A hand truck's two uprights, flat ovals 28 mm wide and 38 mm deep with inner flats 337 mm apart, need a tie near their tops that also houses the lock of the telescopic handle. Measured from the tie's centre, two 6.35 mm rods run lengthways 9.6 mm above and below, one out of each end; a 7.9 mm spindle crosses the middle from front to back with a pinion 16 mm across and 15 mm long, behind which a 16.2 mm knob hub enters; and two guide blocks, 9.5 thick, 15.6 deep and 35.8 mm high, start 45 mm to each side and take M3 screws from below. Once the frame is joined, the rods go in through an upright, the spindle from the front, pinion and knob from behind and the rest from below; a cover closes the underside with M3 screws 86 mm to each side, hands may wring the knob with 3 N m, and 1,500 are needed a year for use in rain.

The tie has to be hollow, open at both ends and stiff, so it is a box extrusion in 6063-T6, sawn to 337 mm and welded between the uprights. At 20 by 40 mm with 2 mm walls it leaves 16 by 36 mm inside, which fits the guide blocks with 0.2 to 0.4 mm of play.

Three windows are milled in the underside. The middle one, 86 mm long, lets blocks and springs in; the outer two, 23 mm long, give access to the rods. The metal left between them carries the countersunk holes for the blocks' screws, 49.8 mm from the centre. The cover's M3 threads lie beyond the outer windows.

The front wall has an 8 mm hole for the spindle. The rear one is 16.5 mm, so that the 16 mm pinion passes through it and the knob's hub then fills it. Corners are rounded by 2.5 mm outside.

The part in build123d (millimetres):

```python
"""Crossbar."""

from math import radians, tan
from build123d import *

SIDES = RIGHT, LEFT = -1, 1
CLEAR = {3: 3.4, 4: 4.5, 5: 5.5, 6: 6.6}  # clearance holes
SINK = 2.24  # head of an ISO 10642 screw, in diameters
PLATE_10 = 9.53
UPRIGHT_X = 182.5
UPRIGHT_W = 28
INSIDE_X = UPRIGHT_X - UPRIGHT_W / 2
BAR_D = 20
BAR_H = 40
BAR_WALL = 2
BAR_R = 2.5
LOCK_BLOCK_X = 45
LOCK_SCREW_X = LOCK_BLOCK_X + PLATE_10 / 2
LOCK_WINDOWS, WINDOW_R = ((-80, -57), (-43, 43), (57, 80)), 3.5
COVER_SCREW_X = 86
SPINDLE_HOLE = 8
KNOB_HOLE = 16.5


def rounded(corners):
    """Face through corners (x, y) or (x, y, radius)."""
    face = Face(Wire.make_polygon([c[:2] for c in corners]))
    for c in corners:
        if len(c) > 2:
            face = face.fillet_2d(c[2], [face.vertices().sort_by_distance(c[:2])[0]])
    return face if face.normal_at().Z > 0 else -face


def turned(profile):
    """Solid about z from (diameter, z) or (diameter, z, radius) corners."""
    return Solid.revolve(Plane.XZ * rounded([(c[0] / 2, *c[1:]) for c in profile]), 360, Axis.Z)


def drilled(at, along, d, depth, point_angle=None):
    """The room that a drill takes; depth counts to the end of the full diameter."""
    tip = d / 2 / tan(radians(point_angle / 2)) if point_angle else 0
    return Plane(at, z_dir=along) * turned([(0, 0), (d, 0), (d, depth), (0, depth + tip)])


def countersunk(at, along, screw, depth):
    """Clearance hole and 90 degree seat of an ISO 10642 screw."""
    top = SINK * screw
    return Plane(at, z_dir=along) * turned([(0, 0), (top, 0), (CLEAR[screw], (top - CLEAR[screw]) / 2), (CLEAR[screw], depth), (0, depth)])


def crossbar_section():
    with BuildSketch() as section:
        RectangleRounded(BAR_D, BAR_H, BAR_R)
        RectangleRounded(BAR_D - 2 * BAR_WALL, BAR_H - 2 * BAR_WALL, BAR_R - BAR_WALL, mode=Mode.SUBTRACT)
    return section.sketch


with BuildPart() as bar:
    extrude(Plane.YZ * crossbar_section(), INSIDE_X, both=True)
    with BuildSketch(Plane.XY.offset(-BAR_H / 2)):  # windows for the lock in the underside
        for start, end in LOCK_WINDOWS:
            with Locations(((start + end) / 2, 0)):
                RectangleRounded(end - start, BAR_D - 2 * BAR_WALL, WINDOW_R)
    extrude(amount=BAR_R, mode=Mode.SUBTRACT)
    for side in SIDES:
        add(countersunk((side * LOCK_SCREW_X, 0, -BAR_H / 2), (0, 0, 1), 3, BAR_R), mode=Mode.SUBTRACT)
        add(drilled((side * COVER_SCREW_X, 0, -BAR_H / 2), (0, 0, 1), 3, BAR_R), mode=Mode.SUBTRACT)
    add(drilled((0, 0, 0), (0, -1, 0), SPINDLE_HOLE, BAR_D), mode=Mode.SUBTRACT)
    add(drilled((0, 0, 0), (0, 1, 0), KNOB_HOLE, BAR_D), mode=Mode.SUBTRACT)

result = bar.part
```
